- Shelf inside a drone's body. It carries the flight electronics above the power board, and screens them from that board's switching noise.
- Datum: centre of the board.
- Rests on four M3 nylon standoffs at (±30, ±52) mm, 16 mm above the board.
- On top, in the middle: flight controller, 72 by 46 mm, 87 g, on a soft pad of 66 by 40 mm.
- Also on top, centred at (0, -42): power module, 44 by 30 mm, 40 g.
- Must come out upward for service, through a round opening of 170 mm.
- Sealed space, warm, vibration from six rotors.
- Quantity: 250 a year.

Screening asks for a continuous sheet of metal that is tied to the board's minus, and the load is only 127 g. A flat aluminium sheet does both jobs, once it is tied. I take 5052-H32, 1.5 mm thick, laser-cut and tumbled; in a sealed space it needs no coating.

The plate is 92 by 120 mm. That covers the controller with 10 mm to spare at each end, and the power module with 3 mm beyond its outer edge. The corners are rounded to 16 mm, so the farthest point is about 69 mm from the centre and the plate passes easily through the 170 mm opening.

The only holes are five of 3.4 mm: four for the standoffs' screws, and one at (30, 36) for a stud that ties the plate to the board's minus. Both units are stuck on, so nothing else pierces the screen.

The standoffs are nylon, so without the tie the plate would float and pass the board's electric noise on to the units. The stud is an M3 x 10 button-head screw, put in from below and held by a nut on the bare sheet. On top of that nut, a locknut clamps the ring terminal of a short lead. Under the head of a standoff's screw the ring would lose its grip, because nylon creeps in the warm. The locknut comes off from above, so the plate still lifts out for service. The board's designer is asked to solder the lead's other end to the board's minus: 0.5 mm², 80 mm long.

The part in OpenSCAD (millimetres):

```openscad
// Shield plate. z = 0 is its underside, 16 mm above the board.

$fn = 96;

clear_m3 = 3.4;  // clearance hole
board_holes = [[30, 52], [-30, 52], [-30, -52], [30, -52]];
tie_hole = [30, 36];  // for the stud that takes the lead from the board's minus
shield_l = 92;
shield_w = 120;
shield_t = 1.5;
corner_r = 16;
eps = 0.01;


// Round holes through the plate.
module holes(points, diameter) {
    for (point = points)
        translate([point[0], point[1], -eps])
            cylinder(d = diameter, h = shield_t + 2 * eps);
}


difference() {
    linear_extrude(shield_t)
        offset(r = corner_r)
            square([shield_l - 2 * corner_r, shield_w - 2 * corner_r], center = true);
    holes(concat(board_holes, [tie_hole]), clear_m3);
}
```
